- Top cover over a laser and its electronics; a dealer's technician takes it off.
- Datum: x from the centreline, y from the face of the lower front cover (the machine's nose stands out further), z from the bench.
- Side panels: outer faces x ±175, top edges z 420. Front covers end at y 212, top z 435; on the left one a hood rises to z 453, and ends at y 212 too.
- Rear panel: outer face y 458.5, M3 nuts at x -100, 0 and 100, z 425.
- A steel wall, x -21.7 to -20.2, ends in a tongue from z 423.5 to 428.5 that reaches back to y 217.
- A safety switch's plunger at (-56, 452) must be pressed at z 433.5 when this part is on, and freed when it is lifted.
- Apart from that plunger, the tallest thing below is the rear panel's edge, at z 431.5.
- Earthed through its screws. 200 a year.

The lid must lie flush with the side panels and the right front cover (the hood on the left stands 18 mm above it), press a switch reliably and carry the earth, so I fold it from 1.5 mm steel. Its underside then lies at z 433.5, exactly where the plunger needs it, and 2 mm above the rear panel's edge.

All four edges are folded down, 14.6 mm deep in all. They stiffen the sheet and leave a seam of 0.4 mm above the side panels. The front flange has a slot of 2.5 x 5.3 mm for the wall's tongue. The lid is set down a little to the rear and slid forward onto it, and three M3 screws through the rear flange lock it. No screw shows on top.

It is laser cut, folded and powder coated. The outer edges are broken by 0.3 mm first, and the screw seats stay bare.

The model, in CadQuery:

```python
"""Lid."""

import math
import cadquery as cq

HALF, REAR = 175, 460
TOP_Z = 435
SHEET = 1.5
SEAM = 0.4
EDGE_BREAK = 0.3  # on the cut edges of the outer side
SPLIT_X = -20  # between the left and the right front cover
SHOULDER_Y = 212
LID_Z = 420
REAR_SCREW_X = (-100, 0, 100)
LID_SCREW_Z = 425
LID_TONGUE_Z = (423.5, 428.5)
CLEAR = {2: 2.4, 3: 3.4, 4: 4.5, 5: 5.5}
DOWN = (0, 0, -1)
FRONT = (0, -1, 0)
BACK = (0, 1, 0)


def about(middle, size):
    return middle - size / 2, middle + size / 2


def block(x, y, z):
    return cq.Workplane("XY", origin=(x[0], y[0], z[0])).box(x[1] - x[0], y[1] - y[0], z[1] - z[0], centered=False)


def flange(middle, length, out, up, height, t=SHEET):
    """A square bend of inner radius t and its leg, with broken outer edges. middle: of the line where the bend begins, on the sheet's outer face."""
    start, out, up = cq.Vector(middle), cq.Vector(out), cq.Vector(up)
    s = math.sqrt(0.5)
    body = (
        cq.Workplane(cq.Plane(origin=start, xDir=out, normal=out.cross(up)))
        .workplane(offset=-length / 2)
        .moveTo(0, 0)
        .threePointArc((2 * t * s, 2 * t * (1 - s)), (2 * t, 2 * t))
        .lineTo(2 * t, height)
        .lineTo(t, height)
        .lineTo(t, 2 * t)
        .threePointArc((t * s, 2 * t - t * s), (0, t))
        .close()
        .extrude(length)
    )

    def is_rim(edge):
        if edge.geomType() == "CIRCLE":
            return edge.radius() > 1.5 * t
        place = edge.Center() - start
        return place.dot(out) > 2 * t - 0.01 and place.dot(up) > 2 * t + 0.01

    return body.edges().filter(is_rim).chamfer(EDGE_BREAK)


WALL_X = SPLIT_X - SEAM / 2

bend, drop = 2 * SHEET, TOP_Z - LID_Z - SEAM
half, front, rear = HALF - bend, SHOULDER_Y + SEAM + bend, REAR - bend
thickness = (TOP_Z - SHEET, TOP_Z)

# the top, its edges broken only at the corners, between the flanges
result = (
    block((-half, half), (front, rear), thickness)
    .faces(">Z")
    .edges()
    .chamfer(EDGE_BREAK)
    .union(block((-half, half), (front + 0.5, rear - 0.5), thickness))
    .union(block((2 - half, half - 2), (front, rear), thickness))
)

for side, y, way in ((-1, front, FRONT), (1, rear, BACK)):
    result = result.union(flange((side * half, (front + rear) / 2, TOP_Z), rear - front - 1, (side, 0, 0), DOWN, drop))
    result = result.union(flange((0, y, TOP_Z), 2 * half - 4, way, DOWN, drop))

tongue_slot = block(about(WALL_X - SHEET / 2, SHEET + 1), (SHOULDER_Y, front), (LID_TONGUE_Z[0] - 0.3, LID_TONGUE_Z[1]))
screw_holes = (
    cq.Workplane("XZ", origin=(0, REAR, 0))
    .pushPoints([(x, LID_SCREW_Z) for x in REAR_SCREW_X])
    .circle(CLEAR[3] / 2)
    .extrude(SHEET)
)
result = result.cut(tongue_slot).cut(screw_holes)
```
